This cover closes the open underside of a spraying drone's rear housing. Remove it and a dealer can reach the power board.

Measure from the centre line, with y rearward from the tank's axis and z from the cover's rim. The housing's rim has its corners at about (±160, 164), (±132, 226) and (±62, 268), each rounded to a 6 mm radius. It has bosses for 4.2 mm tapping screws at (±76, 236) and (±60, 184). A foam gasket between the two must be held at 1 mm.

Cable loops hang 15 mm below the rim. When the aircraft is folded, a 40 mm arm tube passes on each side: its axis is about 177 mm from the centre line at y = 165 and 171 mm at y = 225, some 28 mm below the rim.

Expect drift, rinsing and condensation. Quantity: 2,000 a year.

A shallow tray in PA6-GF30, injection moulded, resists the spray and comes straight out of a two-part tool.

It is 32 mm deep with a 2.5 mm floor, so the cable loops have room. Straight sides would pass within 1 mm of the folded arms, whose inner edges come to 157 mm from the centre line where the rim's rounded front corners reach 156 mm. That is too close for a moulded cover beside a hinged arm. The sides therefore slope in to 104 mm at the floor's front corners, which also gives generous draft.

The screws sit in deep wells, so 16 mm screws reach from a 3 mm seat near the rim. A 1 mm post round each screw meets the housing and sets the gasket's squeeze, however hard the screw is driven.

A 3 mm hole in the floor drains condensation.

The model, in build123d:

```python
"""Rear belly cover."""

import math
from build123d import *

HINGE_X, HINGE_Y = 165, 203  # on the arm's axis, abreast of the pivot
SWEEP = 24
DIHEDRAL = 2
FORK_BACK = -22
GROMMET_HOLE = 20
HOUSING_BACK = 165
HOUSING_HALF = 33
HOUSING_SHOULDER = 225
FRONT_NOSE, REAR_NOSE = (55, 320), (62, 267)
BOLTED_WALL = 4.5
BELLY_DEPTH, COVER_WALL, SCREW_FLOOR = 32, 2.5, 3
BELLY_SCREWS = {False: [(-76, 236), (76, 236), (-60, 184), (60, 184)], True: [(-108, 227), (108, 227), (0, 184), (0, 302)]}
PUMP_AT = (45, 205)
PUMP_SCREWS = [(x, y) for x in (-30, 30) for y in (-12, 16)]
BELLY_HOLES = [(-34, 232), (-18, 266)]  # for the leads of pump and flow meter
SEAL_GAP = 1
CLEAR = {2.9: 3.4, 3: 3.4, 4: 4.5, 4.2: 4.8, 5: 5.5}
PILOT = {2.9: 2.3, 4.2: 3.3}
CUT = Mode.SUBTRACT


def tan(degrees):
    return math.tan(math.radians(degrees))


def sin(degrees):
    return math.sin(math.radians(degrees))


def cos(degrees):
    return math.cos(math.radians(degrees))


def both_sides(half):
    """A counter-clockwise outline from its right half."""
    return [*half, *((-p[0], *p[1:]) for p in reversed(half) if p[0])]


def inset(points, by):
    """A counter-clockwise outline with each side moved inward."""
    moved = []
    for a, b, c in zip([points[-1], *points], points, [*points[1:], points[0]]):
        m, n = (Vector(p[1] - q[1], q[0] - p[0]).normalized() for p, q in ((a, b), (b, c)))
        shift = (m + n) * (by / (1 + m.dot(n)))
        moved.append((b[0] + shift.X, b[1] + shift.Y, *b[2:]))
    return moved


def sketch(points, radius=0):
    """A polygon with rounded corners; a third number is that corner's own radius."""
    face = Face(Wire.make_polygon([p[:2] for p in points]))
    for p in points:
        if r := p[2] if len(p) > 2 else radius:
            face = face.fillet_2d(r, [face.vertices().sort_by_distance((*p[:2], 0))[0]])
    return face


def lofted(low, z0, high, z1, radius=0, on=Plane.XY, mode=Mode.ADD):
    loft([on.offset(z0) * sketch(low, radius), on.offset(z1) * sketch(high, radius)], ruled=True, mode=mode)


def posts(places, d, z0, z1, draft=0, on=Plane.XY, mode=Mode.ADD):
    """Round bosses or holes of diameter d at z0, which narrow toward z1."""
    height, way = abs(z1 - z0), on.z_dir * math.copysign(1, z1 - z0)
    feet = [Plane(on.from_local_coords((x, y, z0)), on.x_dir, way) for x, y in places]
    add([Solid.make_cone(d / 2, d / 2 - height * tan(draft), height, foot) if draft else Solid.make_cylinder(d / 2, height, foot) for foot in feet], mode=mode)


def holes(places, d, z0, z1, draft=0, on=Plane.XY):
    posts(places, d, z0, z1, draft, on, CUT)


def housing_plan(front, z, thicker=0):
    """The outline at height z. The walls lean by the dihedral, so the end walls stand square to the arms. thicker: moves the back and end walls inward."""
    def end_wall(y):
        return (HINGE_X + ((FORK_BACK - thicker) / cos(DIHEDRAL) - (y - HINGE_Y) * sin(SWEEP)) / cos(SWEEP), y)
    return inset(both_sides([end_wall(HOUSING_BACK + thicker), end_wall(HOUSING_SHOULDER), FRONT_NOSE if front else REAR_NOSE]), z * tan(DIHEDRAL))


front = False

rim = housing_plan(front, -HOUSING_HALF)
floor = both_sides([(104, 167), (92, 232), (44, 292)] if front else [(104, 167), (90, 208), (50, 240)])
screws, lean = BELLY_SCREWS[front], COVER_WALL / BELLY_DEPTH
pump_screws = [(PUMP_AT[0] + x, PUMP_AT[1] + y) for x, y in PUMP_SCREWS]
with BuildPart() as skin:
    lofted(rim, 0, floor, -BELLY_DEPTH, 6)
with BuildPart() as room:
    inner_floor = [(x + (u - x) * lean, y + (v - y) * lean) for (x, y), (u, v) in zip(floor, rim)]
    lofted(inset(rim, 3.6), 0, inset(inner_floor, 3.6), COVER_WALL - BELLY_DEPTH, 2)
    holes(screws, 15.4, -BELLY_DEPTH, 0, 1)
    if front:
        holes(pump_screws, 9.4, -BELLY_DEPTH, 14 - BELLY_DEPTH, 1)
with BuildPart() as cover:
    add(skin.part)
    add(room.part, mode=CUT)
    holes(screws, 10.4, -BELLY_DEPTH, -SCREW_FLOOR, 1)
    posts(screws, 9.6, 0, SEAL_GAP, 5)  # they limit the gasket's squeeze
    holes(screws, CLEAR[4.2], -SCREW_FLOOR, SEAL_GAP)
    if front:
        holes(pump_screws, PILOT[4.2], -BELLY_DEPTH, 14 - BELLY_DEPTH)
        posts(BELLY_HOLES, GROMMET_HOLE + 5, -BELLY_DEPTH, BOLTED_WALL - BELLY_DEPTH, 3)
        holes(BELLY_HOLES, GROMMET_HOLE + 0.1, BOLTED_WALL - BELLY_DEPTH, -BELLY_DEPTH, 0.6)
    holes([(-40, 185)], 3, -BELLY_DEPTH, COVER_WALL - BELLY_DEPTH)  # drain

result = cover.part
```
